Job: to hook over the edge of a drum's wooden hoop and pass a tension rod's pull into it. The rod acts through a steel barrel, which this part carries and must keep from turning.

- Hoop: maple, 8 mm thick, 289 mm outside radius, with its end edge fully rounded. It takes about 10 MPa.
- Barrel: 8.5 mm diameter, 46 mm long, parallel to the drum's axis. Its underside lies 1.4 mm above the hoop's outer face. It is resistance-welded to this part, and the weld carries the pull.
- At one end of the drum the barrel starts 3 mm beyond the hoop's edge, at the other 12 mm inside it. One pattern should serve both.
- Inside the hoop, the drumhead lies 36 mm below the edge.
- Pull: 900 N along the barrel, toward the middle of the drum.
- Bright finish, damp rooms.
- Twenty to a drum, 60,000 a year.

Such a number pays for press tools, so the claw is 2 mm S355 cold-forming strip, blanked, pressed in two stages, trimmed, welded to its barrel and only then nickel-plated.

One barrel runs out past the hoop's edge, so the hook is split into two fingers by a 15 mm slot. The fingers spread 46 mm across, which also keeps the barrel from turning. The barrel must lie 1.4 mm above the hoop, less than the strip's thickness, so its seat is coined 0.6 mm deep.

The rod pulls 9.65 mm outside the middle of the hoop's wall and tries to tip the claw. The hook goes 165° round the edge and ends in a 5 mm lip inside, while the plate's tail bears on the outside 30 mm back: 900 x 9.65 / 30 = 290 N.

A rib 1.5 mm high stiffens each finger round the bend. The flats beside the ribs bear on the wood over 15 mm: 900 / (15 x 8) = 7.5 MPa.

The part in FreeCAD (millimetres):

```python
"""Claw. The origin is the centre of the hoop's rounded edge, 4 mm in from its end and 4 mm below its outer face; x points off the drum's end, z away from its axis."""

import FreeCAD as App
import Part
from FreeCAD import Vector
from math import cos, pi, radians, sin

HOOP_R = 289
HOOP_WALL = 8
HOOK_R = HOOP_WALL / 2
CLAW_T, CLAW_LONG = 2, 30
CLAW_WRAP, CLAW_LIP = 165, 5  # the hook goes round the edge, and its lips run on down inside the hoop
CLAW_LEAN = 77  # at which it leaves the die
SEAT_DEEP = 0.6  # coined for the barrel
CLAW_HALF, CLAW_BELLY, CLAW_ROOT = 23, (-12, 17), 5
SLOT_HALF, SLOT_DEEP = 7.5, 13
RIB_Y, RIB_SWEEP, RIB_HALF, RIB_HIGH, RIB_LONG = 15.5, 6, 4, 1.5, 26  # the flats beside the ribs bear on the hoop
BARREL_D = 8.5
ROD_R = HOOP_R + CLAW_T - SEAT_DEEP + BARREL_D / 2


def claw_height(y, back, turn):
    """Height of the claw's underside, across at y, so far back from the hook and so far round it: the ribs and the hoop's curve."""
    def hump(v):
        return cos(min(abs(v), 1) * pi / 2) ** 2

    along, round_lip = max(back, 0) / RIB_LONG, max(turn - 90, 0) / (CLAW_WRAP - 90)
    rib = RIB_HIGH * hump(along**2) * hump(round_lip) * hump((abs(y) - RIB_Y + RIB_SWEEP * along**1.5) / RIB_HALF)
    return rib - cos(radians(turn)) * y * y / (2 * HOOP_R)


def spline(points):
    curve = Part.BSplineCurve()
    curve.interpolate(Points=points, Parameters=[float(i) for i in range(len(points))])
    return curve.toShape()


def claw_sheet():
    """The strip as pressed, before it is trimmed."""
    rows = [(back, 0) for back in range(42, 0, -2)] + [(0, turn) for turn in range(0, CLAW_WRAP, 15)] + [(-lip, CLAW_WRAP) for lip in range(0, 44, 2)]
    sections = []
    for back, turn in rows:
        under = [Vector(-back, y, HOOK_R + claw_height(y, back, turn)) for y in range(-28, 29)]
        over = [p + Vector(0, claw_height(p.y - 0.1, back, turn) - claw_height(p.y + 0.1, back, turn), 0.2).normalize() * CLAW_T for p in under]
        section = Part.Wire([
            spline(under),
            Part.makeLine(under[-1], over[-1]),
            spline(over),
            Part.makeLine(over[0], under[0]),
        ])
        sections.append(section.rotated(Vector(0, 0, 0), Vector(0, 1, 0), turn))
    barrel = Part.makeCylinder(
        BARREL_D / 2,
        2 * CLAW_LONG,
        Vector(-SLOT_DEEP / 2 - 2 * CLAW_LONG, 0, ROD_R - HOOP_R + HOOK_R),
        Vector(1, 0, 0),
    )
    return Part.makeLoft(sections, True, False, False, 8).cut(barrel)


def mid(x, y):
    """Point halfway through the claw's thickness."""
    return Vector(x, y, HOOK_R + CLAW_T / 2)


sheet = claw_sheet()
nip = CLAW_T * (1 - cos(radians(45)))  # from the slot's sides to the middle of its rounded corners
outline = Part.Wire([
    Part.Arc(mid(-CLAW_LONG, CLAW_ROOT), mid(*CLAW_BELLY), mid(HOOK_R, CLAW_HALF)).toShape(),
    Part.makeLine(mid(HOOK_R, CLAW_HALF), mid(CLAW_HALF, CLAW_HALF)),
    Part.makeLine(mid(CLAW_HALF, CLAW_HALF), mid(CLAW_HALF, SLOT_HALF)),
    Part.makeLine(mid(CLAW_HALF, SLOT_HALF), mid(-SLOT_DEEP + CLAW_T, SLOT_HALF)),
    Part.Arc(
        mid(-SLOT_DEEP + CLAW_T, SLOT_HALF),
        mid(-SLOT_DEEP + nip, SLOT_HALF - nip),
        mid(-SLOT_DEEP, SLOT_HALF - CLAW_T),
    ).toShape(),
    Part.makeLine(mid(-SLOT_DEEP, SLOT_HALF - CLAW_T), mid(-SLOT_DEEP, -SLOT_HALF + CLAW_T)),
    Part.Arc(
        mid(-SLOT_DEEP, -SLOT_HALF + CLAW_T),
        mid(-SLOT_DEEP + nip, -SLOT_HALF + nip),
        mid(-SLOT_DEEP + CLAW_T, -SLOT_HALF),
    ).toShape(),
    Part.makeLine(mid(-SLOT_DEEP + CLAW_T, -SLOT_HALF), mid(CLAW_HALF, -SLOT_HALF)),
    Part.makeLine(mid(CLAW_HALF, -SLOT_HALF), mid(CLAW_HALF, -CLAW_HALF)),
    Part.makeLine(mid(CLAW_HALF, -CLAW_HALF), mid(HOOK_R, -CLAW_HALF)),
    Part.Arc(mid(HOOK_R, -CLAW_HALF), mid(CLAW_BELLY[0], -CLAW_BELLY[1]), mid(-CLAW_LONG, -CLAW_ROOT)).toShape(),
    Part.makeLine(mid(-CLAW_LONG, -CLAW_ROOT), mid(-CLAW_LONG, CLAW_ROOT)),
])
face = Part.Face(outline)
lean = Vector(-cos(radians(CLAW_LEAN)), 0, sin(radians(CLAW_LEAN))) * CLAW_HALF

lip_ends = Part.makeBox(  # the lips' ends
    2 * CLAW_LONG, 3 * CLAW_HALF, 3 * HOOK_R, Vector(CLAW_LIP, -3 * CLAW_HALF / 2, 0)
).rotated(Vector(0, 0, 0), Vector(0, 1, 0), CLAW_WRAP)

claw = (
    face.extrude(lean)
    .fuse(face.extrude(lean * -1))
    .removeSplitter()
    .common(sheet)
    .cut(lip_ends)
)

result = claw
Part.show(result)
```
